This block carries the cassette platform of a wafer scrubber up and down a 9.525 lead screw, whose axis is the datum; the platform's middle is 50 to the left of it, and a blocked platform can load it with 400 N. A nut with an M14 x 1 neck, 16 long, and a flange enters from below; a 12 guide rod with a bronze bush 16 x 40 stands 2 right and 21 behind, an 8 steady rod 2 right and 20 in front, and the block travels 150 between stops 197 apart. The platform's riser bolts to a face 12 left, with two M5 screws 36 in front, 19 and 36 above the underside, and a sensor flag to a face 12 right, with two M3 screws 28 and 37 in front and 6 up, while a fixed post begins 14.3 right; 160 a year, for dry cleanroom use.

The stops leave 197 - 150 = 47 for the height, which takes the whole 40 bush. That length matters because the load hangs 50 to one side. The couple presses on the bush's ends with 400 x 50 / 40 = 500 N each, and at a friction of 0.1 the two cost the screw 2 x 0.1 x 500 = 100 N.

It is milled from an aluminium block, 24 x 77 in plan, and anodised black. All three bores are cut from below in one set-up, since screw and rods must be parallel or the lift binds.

The nut's flange bears on the underside, so lifting doesn't load its thread. Above the nut an 11 hole clears the screw. The steady rod only stops the block from turning, so it runs in a plain 8.1 hole: 0.1 of play at 41 from the guide rod. The right face stays 2.3 off the post, which leaves a 2 mm wall beside the bush.

The part in CadQuery (millimetres):

```python
"""Elevator carriage. x = y = 0 is the platform's middle, 50 to the left of the lead screw; z = 0 is the underside."""

import cadquery as cq

TAP_DEPTH = {3: 10, 4: 14, 5: 15, 6: 17}
LEAD_SCREW_AT = (50, 0)
GUIDE_ROD_AT = (52, 21)
STEADY_ROD_AT = (52, -20)
NUT_D = 14
STEADY_ROD_D = 8
GUIDE_BUSH = (16, 40)
CARRIAGE_X, CARRIAGE_Y, CARRIAGE_H, RISER_SCREWS = (38, 62), (-44, 33), 47, [(-36, 19), (-36, 36)]
FLAG_SCREWS = [(-37, 6), (-28, 6)]

result = (
    cq.Workplane("XY")
    .moveTo(sum(CARRIAGE_X) / 2, sum(CARRIAGE_Y) / 2)
    .rect(CARRIAGE_X[1] - CARRIAGE_X[0], CARRIAGE_Y[1] - CARRIAGE_Y[0])
    .extrude(CARRIAGE_H)
    .edges("|Z")
    .fillet(2)
    .copyWorkplane(cq.Workplane("XY"))
    .pushPoints([LEAD_SCREW_AT])
    .circle(NUT_D / 2)
    .cutBlind(20)
    .pushPoints([LEAD_SCREW_AT])
    .circle(11 / 2)
    .cutBlind(CARRIAGE_H)
    .pushPoints([GUIDE_ROD_AT])
    .circle(GUIDE_BUSH[0] / 2)
    .cutBlind(CARRIAGE_H)
    .pushPoints([STEADY_ROD_AT])
    .circle((STEADY_ROD_D + 0.1) / 2)
    .cutBlind(CARRIAGE_H)
    .copyWorkplane(cq.Workplane("YZ", origin=(CARRIAGE_X[0], 0, 0)))
    .pushPoints(RISER_SCREWS)
    .circle(5 / 2)
    .cutBlind(TAP_DEPTH[5])
    .copyWorkplane(cq.Workplane("YZ", origin=(CARRIAGE_X[1], 0, 0)))
    .pushPoints(FLAG_SCREWS)
    .circle(3 / 2)
    .cutBlind(-TAP_DEPTH[3])
)
```
